Background: the cradle holds an inspection camera on the tilt motor of a drone's gimbal. All positions are from the camera's centre, x forward along the lens, y toward the motor, z up.

Requirements:
- The camera weighs 0.15 kg and is 48 mm wide and 44 mm high. Its 1/4-20 UNC thread is underneath at x = -6, y = 0, 6 mm deep.
- The motor's turning face is at y = 28, its axis along y through the datum, with four M2.5 threads on a 16 mm circle at 45°. Peak torque is 0.06 N m. The leads to the camera and the controller come through the motor's 7 mm bore, so the way must stay open on its axis.
- Tilt runs from 45° down to 90° up. A fixed 2.5 mm screw at x = -17, z = 0 reaches in to y = 26 and must limit it.
- A controller of 20 x 16 x 4 mm is taped underneath, centred at (-6, 15).
- Behind the axis, nothing may swing further than 33 mm from it.
- 30 a year.

The camera needs a floor and the motor an upright, so one bent angle of 2 mm 5052-H32 serves both. The blank is laser cut with all its holes and the stop slot, bent once and anodised.

The upright fills y = 26 to 28. The motor screws' 1.4 mm heads then clear the camera's side by 0.6 mm. The stop is an arc slot 3.2 mm wide at 17 mm radius. Its end centres lie a degree past the tilt range, so the electronics can stop the camera before metal does. At least 2.4 mm of metal remains outside the slot.

The floor lies against the camera's underside and has a 6.6 mm hole for the tripod screw. Bending at its root is 1.5 N x 24 mm / 22 mm³ = 1.6 MPa. The floor ends 10 mm past the screw's axis, but stays full width near the upright, where the controller sits. The controller's corner swings at 32.2 mm.

CAD program (build123d, mm):

```python
"""Camera cradle. Its origin is the camera's centre."""

from math import cos, radians, sin
from build123d import *

CLEAR = {2: 2.4, 2.2: 2.6, 2.5: 2.9, 3: 3.4}  # clearance holes by screw size
GIMBAL_T = 2
CAMERA_BODY = (28, 48, 44)
TRIPOD_X = -6
GIMBAL_PCD = 16
GIMBAL_HOLES = [(GIMBAL_PCD / 2 * cos(radians(a)), GIMBAL_PCD / 2 * sin(radians(a))) for a in range(45, 360, 90)]
TILT_Y = 28
TILT_RANGE = (-45, 90)
STOP_R = 17
STOP_SLOT = 3.2


def figure(points, plane=Plane.XY, radius=0):
    """A flat outline through the points, its corners rounded."""
    area = sum(a[0] * b[1] - a[1] * b[0] for a, b in zip(points, points[1:] + points[:1]))
    with BuildSketch(plane) as sketch:
        Polygon(*(points if area > 0 else points[::-1]), align=None)
        if radius:
            fillet(sketch.vertices(), radius)
    return sketch.sketch


def level(z):
    return Plane.XY.offset(z)


ALONG_X = Plane.YZ  # points are (y, z)
ALONG_Y = Plane.XZ  # points are (x, z); heights count toward -y


def bent_angle(corner, legs, t, plane, span):
    """The section of a sheet bent square, inside radius t: its outer corner, and how far each leg reaches (signed)."""
    (u, v), (a, b) = corner, legs
    du, dv = t * a / abs(a), t * b / abs(b)
    with BuildSketch(plane.offset(span[0])) as section:
        add(figure([(u, v), (u + a, v), (u + a, v + dv), (u + du, v + dv), (u + du, v + b), (u, v + b)]))
        for point, radius in (((u, v), 2 * t), ((u + du, v + dv), t)):
            fillet(section.vertices().sort_by_distance((*point, 0))[0], radius)
    return section.sketch


def stop_slot(start, end):
    """The arc in which a stop screw runs, a degree longer than the axis's range at each end."""
    with BuildSketch() as slot:
        SlotArc(Edge.make_circle(STOP_R, start_angle=start - 1, end_angle=end + 1), STOP_SLOT)
    return slot.sketch


def motor_face(outline, slot=None, stop=None):
    """An upright of the gimbal about its motor's axis: the motor's four screws, and a stop slot or the hole of a stop screw."""
    with BuildSketch() as face:
        add(outline)
        with Locations(*GIMBAL_HOLES):
            Circle(CLEAR[2.5] / 2, mode=Mode.SUBTRACT)
        Circle(4, mode=Mode.SUBTRACT)
        if slot:
            add(stop_slot(*slot), mode=Mode.SUBTRACT)
        if stop:
            with Locations(stop):
                Circle(CLEAR[2.5] / 2, mode=Mode.SUBTRACT)
    return face.sketch


def tongue(width, start, end, radius):
    """A strip along y whose far end is rounded."""
    with BuildSketch() as strip:
        with Locations((0, (start + end) / 2)):
            Rectangle(width, end - start)
        fillet(strip.vertices().group_by(Axis.Y)[-1], radius)
    return strip.sketch


BEND = 2 * GIMBAL_T  # from an outer corner to the end of its bend
CRADLE_X, CRADLE_Z = (-21, 12), -CAMERA_BODY[2] / 2 - GIMBAL_T


def cradle_upright():
    with BuildSketch() as outline:
        with Locations((sum(CRADLE_X) / 2, 0)):
            add(tongue(CRADLE_X[1] - CRADLE_X[0], CRADLE_Z + BEND, 21, 10))
    return motor_face(outline.sketch, slot=(180 - TILT_RANGE[1], 180 - TILT_RANGE[0]))


def cradle_floor():
    with BuildSketch() as floor:
        Polygon((CRADLE_X[0], TILT_Y - BEND), (CRADLE_X[0], -10), (TRIPOD_X + 11, -10), (CRADLE_X[1], 12), (CRADLE_X[1], TILT_Y - BEND), align=None)
        fillet(floor.vertices().group_by(Axis.Y)[0], 5)
        with Locations((TRIPOD_X, 0)):
            Circle(3.3, mode=Mode.SUBTRACT)  # 1/4-20 UNC
    return floor.sketch


with BuildPart() as cradle:
    extrude(bent_angle((TILT_Y, CRADLE_Z), (-BEND - 1, BEND + 1), GIMBAL_T, ALONG_X, CRADLE_X), CRADLE_X[1] - CRADLE_X[0])
    extrude(level(CRADLE_Z) * cradle_floor(), GIMBAL_T)
    extrude(ALONG_Y.offset(-TILT_Y) * cradle_upright(), GIMBAL_T)

result = cradle.part
```
